- Closes the front or the rear of an outdoor pan-tilt case; one shape serves both. 300 a year.
- Datum: z = 0 on the cover's sealing face, outward; y = 0 at the height of the tilt axis, which lies 50.85 mm behind that face.
- Case: face 160 wide, from y = -116 to 64; opening 150 wide at the face. Four M4 threads, 9 deep, at (±69, -104) and (±69, 50).
- Gasket: 1 mm rubber, squeezed to 0.85.
- Inside: motors stand out to z = 18, within x = ±45 and y = -45 to 12. Worm brackets and pulleys stand out to z = 4.3, as far as x = 73 and y = -106; an encoder to z = 6.8, up to y = 17.
- Outside: a camera cradle swings round the tilt axis, its underside 86 mm from it; screw heads at x = ±56 come to 82.7.
- Carries a type plate of 75 x 30 mm.
- Rain, sun, knocks from tools.

The cover has to bulge over the motors, yet stay inside the cradle's swing. That makes a deep shell with a sloping top: 61.5 mm above the axis at the face, only 22 at a depth of 26. Its upper edges stay within 82 mm of the tilt axis.

Three hundred a year of a shape with bosses and thick edges suits sand casting in A356. The sides narrow outward, so the pattern draws. Walls are about 4.5 to 6.5 mm, and 9.5 at the top of the sealing face. The inside is 21.5 mm deep, 3.5 more than the motors need.

Only the sealing face is milled, from 2 mm of stock, as the gasket is squeezed by just 0.15 mm.

The screw heads sit in 8.5 mm bores, 5 mm above the face. Short M4 x 12 screws then reach the case, and bosses inside close off the bores. Each boss is centred 2 mm outward of its screw in both x and y, which leaves 4.3 mm of metal between bore and inside. At 4 mm outward only 1.4 mm would be left, which a sand casting's tolerance can use up, and rain would then get in. The bosses clear the nearest worm bracket, which ends at y = 38, by 2.7 mm.

A raised field of 80 x 34 mm takes the type plate. It brings the depth to 30.2 mm, 5 mm clear of the cradle.

The model, in CadQuery:

```python
"""Case cover."""

import math
import cadquery as cq

TILT_Z = 726
CAST_STOCK = 2
COVER_SCREWS = [(x, z) for x in (-69, 69) for z in (622, 776)]
COVER_ROWS = [(0, 160, -115, 61.5, 12), (3, 159.8, -114.9, 61.3, 12), (7, 159.6, -114.7, 53.8, 12), (26, 122, -105, 22, 16)]  # height, width, bottom, top, radius
COVER_ROOM, FIELD_H = [(0, 149, -109, 52, 7), (5, 148.6, -108.8, 48, 7), (21.5, 117, -101, 21, 12)], 3
CLEAR = {2: 2.4, 2.5: 2.9, 3: 3.4, 4: 4.5, 5: 5.5, 6: 6.6, 8: 9}


def tan(degrees):
    return math.tan(math.radians(degrees))


def rounded(width, height, radius, y, z):
    """A rounded rectangle centred on x = 0, at y and z."""
    return cq.Sketch().rect(width, height).vertices().fillet(radius).moved(cq.Location((0, y, z)))


def drafted(width, height, corner, y, top, depth, angle, radius):
    """A boss with a rounded rectangle as its top, growing downward by its draft, with a rounded top edge."""
    grow = depth * tan(angle)
    return (
        cq.Workplane()
        .placeSketch(rounded(width + 2 * grow, height + 2 * grow, corner + grow, y, top - depth))
        .extrude(depth, taper=angle)
        .edges(">Z")
        .fillet(radius)
    )


def cover_loft(rows, below):
    rows = [(-below, rows[0][1] + 0.1 * below, rows[0][2] - 0.05 * below, rows[0][3] + 0.05 * below, rows[0][4]), *rows[1:]]
    sections = [rounded(width, top - bottom, radius, (bottom + top) / 2, z) for z, width, bottom, top, radius in rows]
    return cq.Workplane().placeSketch(*sections).loft(ruled=True).edges(">Z").fillet(5)


def cover_screws():
    return [(x, z - TILT_Z) for x, z in COVER_SCREWS]


def cover_room():
    """The cover's inside, round its screw bosses."""
    room = cover_loft(COVER_ROOM, CAST_STOCK)
    room = room.union(drafted(80, 34, 6, -64, COVER_ROOM[-1][0] + FIELD_H, 5, 35, 3))  # under the raised field
    for x, y in cover_screws():
        at = cq.Vector(x + math.copysign(2, x), y + math.copysign(2, y), -5)  # leaves 4.3 mm between the screw's bore and the inside
        room = room.cut(cq.Workplane(obj=cq.Solid.makeCone(11, 12, 30, pnt=at)))
    return room


def cover_casting():
    face = COVER_ROWS[-1][0]
    # a raised field for the type plate, ramped at its top
    field = (
        cq.Workplane()
        .placeSketch(rounded(98, 66, 5, -57, face - 1), rounded(90, 44, 4, -64, face + FIELD_H))
        .loft(ruled=True)
    )
    plate = cq.Workplane().placeSketch(rounded(80, 34, 3, -64, face + FIELD_H)).extrude(1.2, taper=15)
    return (
        cover_loft(COVER_ROWS, CAST_STOCK)
        .union(field)
        .edges(cq.selectors.BoxSelector((-50, -91, face - 0.1), (50, -23, face + 0.1)))
        .fillet(2.5)
        .union(plate)
        .cut(cover_room())
    )


below = cq.Workplane(origin=(0, 0, -10)).box(300, 300, 10, centered=(True, True, False))

cover = (
    cover_casting()
    .cut(below)
    .copyWorkplane(cq.Workplane(origin=(0, 0, 30)))
    .pushPoints(cover_screws())
    .cboreHole(CLEAR[4], 8.5, 25)
)

result = cover
```
